When the electronics of a car charger are lifted off its wall plate, four of its five terminals may still be live, at 400 V between phases. This part keeps fingers away and the poles apart. Datum: plate floor (z), middle terminal (x), wire ends of the terminals (y).
- Terminals 12 wide, 22 long, 18 high, pitch 18. Clamp screws at y 6.5, turned from the front with a 4 mm hexagon key.
- Cores up to 16 mm² enter at y 0.
- Sprung jaws behind the terminals reach y 49; their front edges are at z 15.5.
- Four 6 mm pins enter from the front at y 55 and slide to y 41. The earth pin, 7 mm, at x -36, goes from y 51 to 37.
- Back of the electronics: z 26.5.
- Plate: snap hooks at x ±47.3, y 29, catching at z 23.6; stops at y -7.7 and 62.7, x ±43; around each terminal a nest 16.2 wide and 6.5 high, from y -2.5 to 24.5.
- Warm contacts; 100,000 a year.

The pins must slide 14 mm while a finger stays out, so each pole gets a keyhole with a slot only 0.8 mm wider than its pin. A collar raises its mouth to z 25.9, which is 10.4 mm above the jaws and still 0.6 mm clear of the electronics. The end where the pin enters is 1.4 mm wider still and countersunk.

The part is a box of 94.4 x 70 mm with five cells. Partitions of at least 1.4 mm stand between the poles. Glass-filled PBT V0 stays stiff beside warm contacts. It is injection moulded with all cells open toward the floor, so the tool needs no slides.

Under the 2 mm top, a ring over each clamp screw ends 0.2 mm above the terminal and keeps it in place. A 6 mm hole through the ring admits the key. Mouths 9.6 mm wide in the lower wall let the cores in.

CAD program (CadQuery, mm):

```python
"""Terminal shroud. The brief's datum lies at y 109, z 2.5 here."""

import cadquery as cq

DRAFT = 0.6
WALL = 2.5
POWER = ("PE", "N", "L1", "L2", "L3")
BACK_Z = 29
PITCH, PIN_Y, PIN_D, EARTH_D, EARTH_LEAD, DOCK = 18, 150, 6, 7, 4, 14
POLES = {name: (k - 2) * PITCH for k, name in enumerate(POWER)}
PINS = {name: (x, PIN_Y - EARTH_LEAD * (name == "PE")) for name, x in POLES.items()}
TERMINAL_Y = 109
TERMINAL_H = 18
CLAMP_AT = 6.5
SHROUD_Y = 136.5
SHROUD_L = 70
SHROUD_Z = 26


def rounded(w, h, r):
    return cq.Sketch().rect(w, h).vertices().fillet(r)


def places(z, points):
    """A workplane at a height, with the points to draw at."""
    return cq.Workplane("XY", origin=(0, 0, z)).pushPoints(points)


def row(y):
    return [(x, y) for x in POLES.values()]


ceiling, top = SHROUD_Z - 2, BACK_Z - 0.6
clamps = row(TERMINAL_Y + CLAMP_AT)

body = (
    places(WALL, [(0, SHROUD_Y)])
    .placeSketch(rounded(94.4, SHROUD_L, 3))
    .extrude(SHROUD_Z - WALL, taper=DRAFT)
)
pockets = (
    places(WALL, row(SHROUD_Y))
    .placeSketch(rounded(PITCH - 1.4, SHROUD_L - 4, 1))
    .extrude(ceiling - WALL, taper=DRAFT)
)
body = body.cut(pockets)
body = body.faces("|Z").faces(">Z[1]").edges().fillet(0.6)

boss_z = WALL + TERMINAL_H
body = (
    body.union(places(ceiling, clamps).circle(12.2 / 2).extrude(boss_z + 0.2 - ceiling, taper=DRAFT))
    .cut(places(boss_z, clamps).circle(9.2 / 2).extrude(ceiling - boss_z, taper=DRAFT))
    .cut(places(ceiling, clamps).circle(6 / 2).extrude(SHROUD_Z - ceiling))
)

for pole, (x, y) in PINS.items():  # keyholes in collars, which part the poles and stop a test finger 4 above the live jaws
    w, middle = (EARTH_D if pole == "PE" else PIN_D) + 0.8, [(x, y + DOCK / 2)]
    collar = places(SHROUD_Z, middle).slot2D(DOCK + w + 5, w + 5, 90).extrude(top - SHROUD_Z, taper=DRAFT)
    keyway = places(top, middle).slot2D(DOCK + w, w, 90).extrude(SHROUD_Z - 1 - top, taper=DRAFT)
    entry = (
        cq.Workplane("XZ", origin=(x, y + DOCK, 0))
        .polyline(
            [
                (0, SHROUD_Z - 1),
                (w / 2 + 0.65, SHROUD_Z - 1),
                (w / 2 + 0.7, top - 0.8),
                (w / 2 + 1.4, top),
                (0, top),
            ]
        )
        .close()
        .revolve(360, (0, 0), (0, 1))
    )
    recess = places(ceiling, middle).slot2D(DOCK + w + 2, w + 2, 90).extrude(SHROUD_Z - 1 - ceiling, taper=DRAFT)
    body = body.union(collar).cut(keyway).cut(entry).cut(recess)

wire_mouths = places(WALL, row(TERMINAL_Y - 6)).rect(9.6, 6).extrude(14 - WALL, taper=3)
result = body.cut(wire_mouths)
```
